This is the moving surface at the trailing edge of a model airplane's left wing, 5,000 a year, for outdoor use up to 120 km/h, where full throw of 21° each way loads it with 0.08 N·m. Measured from the inner end of its hinge line, which sweeps 11.5° forward going out, the gap in the wing starts 0.6 mm further inboard and is 199.7 mm across the span at that line, with ends along the flight direction that open 1° each going aft, and the wing's section there is about 10 mm thick at the hinge and 3.2 mm at the trailing edge, 33.5 mm behind. A flexible hinge strip has leaves 0.9 mm thick, with 1.7 mm barbs, that reach 6.75 mm behind the hinge line between 2 and 200 mm out; a 1.6 mm horn passes through at 41.5 mm out, from 8.8 to 22.5 mm behind the line, and a 1.5 mm stiffening rod, 145 mm long, lies in the underside 12 mm behind it from 50 mm out.

Low mass matters on a surface that a small servo moves, and it will be knocked in the grass, so I mould it in expanded polypropylene foam. The trailing edge stays 3.2 mm thick so that the beads fill it.

Its front edge stands 0.75 mm behind the hinge line and is bevelled 20° above and below a narrow land. With the same bevel on the wing, the two edges don't meet at 21°.

One slit takes all the hinge leaves. It is 1.2 mm wide, which leaves room for glue round the 0.9 mm leaves while the barbs bite into the foam. Its mouth flares to 1.8 mm to guide them in.

The horn's slot goes right through, so the horn bears on the foam's full depth, and it opens upward because the horn is put in from above. The rod lies flush in a groove from below and stiffens the long part outside the horn against bending, but hardly against twist. Without a skin that part would be too soft: foam and rod together have a torsional stiffness of only about 0.012 N·m², so its share of the load, 0.064 N·m spread over 160 mm, would twist the outer end by 0.064 × 0.16 / (2 × 0.012) = 0.43 rad, or 24°; even though the load falls as the foam gives way, that end would keep only about 9° of its 21°. So once the rod is in, a 0.075 mm polyester film is bonded over both faces and round the trailing edge, with an adhesive for polypropylene, and slit above for the horn; it weighs about 1.4 g, raises the stiffness to about 0.09 N·m² and cuts the twist to 0.064 × 0.16 / (2 × 0.09) = 0.057 rad, or about 3°. Both ends keep about 1.2 mm from the wing at the hinge line, and the gaps widen aft.

CAD program (build123d, mm):

```python
"""Left aileron. A 0.075 mm polyester film, not drawn here, is bonded over both faces and round the trailing edge."""

import functools
import math
from build123d import *

DRAFT = 1
LEADING_EDGE, TRAILING_EDGE = (210, 3, 34.5, 0.85), (392, 11.5, 23, 1.5)
THICKNESS, CAMBER = 0.11, 0.033
EDGE, EDGE_BULGE = 3.2, 1.1  # trailing edges are as thick as the beads need to fill them
AILERON_IN = 243.5
AILERON_OUT = 442
AILERON_CHORD = 33.5
AILERON_WEBS = [(2, 36), (84, 119), (166, 200)]
LEAF = 6
HINGE_GAP = 0.75
HINGE_BEVEL = 20
SLIT_T = 1.2
SLIT_MOUTH = 1.8
STIFFENER_D = 1.5
HORN_AT = 41.5
HORN_T = 1.6


def tan(degrees):
    return math.tan(math.radians(degrees))


def spline(points):
    return Edge.make_spline([Vector(p) for p in points], parameters=list(range(len(points))))


def foil_wire(points):
    """A wing section with a rounded trailing edge."""
    skin, middle = spline(points), (Vector(points[0]) + Vector(points[-1])) / 2
    return Wire([skin, Edge.make_three_point_arc(skin @ 1, middle + (middle - skin @ 0.5).normalized() * EDGE_BULGE, skin @ 0)])


def prism(plane, corners, depth, draft=0, radius=0):
    """A polygon drawn out from a plane; with draft it narrows as it goes."""
    with BuildPart() as part:
        with BuildSketch(plane) as outline:
            Polygon(*corners, align=None)
            if radius:
                fillet(outline.vertices(), radius)
        extrude(amount=abs(depth), dir=plane.z_dir * math.copysign(1, depth), taper=draft)
    return part.part


def level(z):
    return Plane.XY.offset(z)


def across(x):
    """A plane across the span, drawn on in (y, z)."""
    return Plane.YZ.offset(x)


def edge_point(edge, x):
    y, sweep, z, rise = edge
    return Vector(x, y - x * tan(sweep), z + x * tan(rise))


def foil(share, chord, thickness, camber):
    """Height of the mean line and half thickness at a share of the chord."""
    shape = 1.4845 * math.sqrt(share) - 0.63 * share - 1.758 * share ** 2 + 1.4215 * share ** 3 - 0.518 * share ** 4
    return 4 * camber * chord * share * (1 - share), thickness * chord * shape + EDGE / 2 * share


FOIL_STATIONS = [(1 - math.cos(math.pi / 2 * k / 12), (k > 0) - (k < 0)) for k in range(12, -13, -1)]


def foil_points(lead, trail, thickness=THICKNESS, camber=CAMBER, up=(0, 0, 1), grow=0):
    lead, trail, up, points = Vector(lead), Vector(trail), Vector(up), []
    trail -= (trail - lead).normalized() * EDGE_BULGE
    for share, side in FOIL_STATIONS:
        mean, half = foil(share, (trail - lead).length, thickness, camber)
        points.append(lead + (trail - lead) * share + up * (mean + side * half))
    return [p + n * grow for p, n in zip(points, foil_normals(points))]


def foil_normals(points):
    ways = [points[max(k - 1, 0)] - points[min(k + 1, len(points) - 1)] for k in range(len(points))]
    return [Vector(0, -way.Z, way.Y).normalized() for way in ways]


def wing_points(x, grow=0):
    return foil_points(edge_point(LEADING_EDGE, x), edge_point(TRAILING_EDGE, x), grow=grow)


def wing_z(x, y, side=0):
    """Height of the wing's upper skin (1), mean line (0) or lower skin (-1)."""
    lead, trail = edge_point(LEADING_EDGE, x), edge_point(TRAILING_EDGE, x)
    share = min(max((y - lead.Y) / (trail.Y - lead.Y), 0), 1)
    mean, half = foil(share, (trail - lead).length, THICKNESS, CAMBER)
    return lead.Z + (trail.Z - lead.Z) * share + mean + side * half


def wing_panel(first, last, grow=0):
    return Solid.make_loft([foil_wire(wing_points(x, grow)) for x in (first, last)], ruled=True)


def hinge_point(x):
    y = edge_point(TRAILING_EDGE, x).Y - AILERON_CHORD
    return Vector(x, y, wing_z(x, y))


HINGE_WAY = (hinge_point(AILERON_OUT) - hinge_point(AILERON_IN)).normalized()
AILERON = Plane(hinge_point(AILERON_IN), x_dir=HINGE_WAY, z_dir=HINGE_WAY.cross(Vector(0, 1, 0))).location


def hinge_side(way, first, last):
    """All that lies on one side (1 aft, -1 ahead) of a surface's bevelled edge; the edge stands off the hinge line the other way."""
    far, land = HINGE_GAP + 12 * tan(HINGE_BEVEL), SLIT_T / 2 + 0.7
    corners = [(-HINGE_GAP, land), (-far, 12 + land), (160, 12 + land), (160, -12 - land), (-far, -12 - land), (-HINGE_GAP, -land)]
    return prism(across(first), [(way * y, z) for y, z in corners], last - first)


def hinge_slit(way, first, last):
    """The slit for a hinge's leaves, in the surface aft of the hinge line (1) or ahead of it (-1); its mouth and its ends open out."""
    depth = HINGE_GAP + LEAF + 0.2
    flank = [(0, SLIT_MOUTH / 2), (HINGE_GAP, SLIT_MOUTH / 2), (HINGE_GAP + 1, SLIT_T / 2), (depth + 1, SLIT_T / 2)]
    section = prism(across(first - 3), [(way * y, z) for y, z in (*flank, *((y, -z) for y, z in flank[::-1]))], last - first + 6)
    return section & prism(level(-2), [(first - 2.5, 0), (last + 2.5, 0), (last + 0.3, way * depth), (first - 0.3, way * depth)], 4)


def aileron_span(gap):
    """The strip of wing between the aileron's ends; with a negative gap they draw in going aft."""
    lean = 150 * tan(DRAFT) * math.copysign(1, gap)
    (x0, y0, _), (x1, y1, _) = hinge_point(AILERON_IN), hinge_point(AILERON_OUT)
    return prism(level(10), [(x0 - gap, y0 - 12), (x1 + gap, y1 - 12), (x1 + gap + lean, y1 + 138), (x0 - gap - lean, y0 + 138)], 50)


def aileron_z(out, aft, side):
    """Height of the wing's skin in the aileron's frame."""
    point = (AILERON * Pos(out, aft)).position
    return wing_z(point.X, point.Y, side) - point.Z


HORN_FOOT = (8.8, 22.5)  # it goes through the aileron
AILERON_STIFFENER = (50, 195, 12)  # from, to, behind the hinge line


def horn_foot():
    return [(aft, aileron_z(HORN_AT, aft, -1) + 0.2) for aft in HORN_FOOT]


def stiffener_ends():
    first, last, aft = AILERON_STIFFENER
    return [Vector(out, aft, aileron_z(out, aft, -1) + STIFFENER_D / 2) for out in (first, last)]


def rod_groove(start, end):
    """A groove from below that takes a stiffening rod."""
    way = (end - start).normalized()
    plane = Plane(start - way * 0.5, x_dir=Vector(0, 0, 1).cross(way), z_dir=way)
    r = STIFFENER_D / 2
    return prism(plane, [(-r, r), (r, r), (r + 0.2, -4), (-r - 0.2, -4)], (end - start).length + 1)


def horn_slot():
    (y0, z0), (y1, z1) = horn_foot()
    return prism(across(HORN_AT - HORN_T / 2), [(y0, z0 - 1), (y1, z1 - 1), (y1 + 0.8, 10), (y0 - 0.8, 10)], HORN_T)


@functools.cache
def make_left_aileron():
    with BuildPart() as part:
        add(AILERON.inverse() * (wing_panel(AILERON_IN - 10, AILERON_OUT + 10) & aileron_span(-0.4)))
        add(hinge_side(-1, -30, 240), mode=Mode.SUBTRACT)
        add(hinge_slit(1, AILERON_WEBS[0][0], AILERON_WEBS[-1][1]), mode=Mode.SUBTRACT)
        add(horn_slot(), mode=Mode.SUBTRACT)
        add(rod_groove(*stiffener_ends()), mode=Mode.SUBTRACT)
    return part.part


result = make_left_aileron()
```
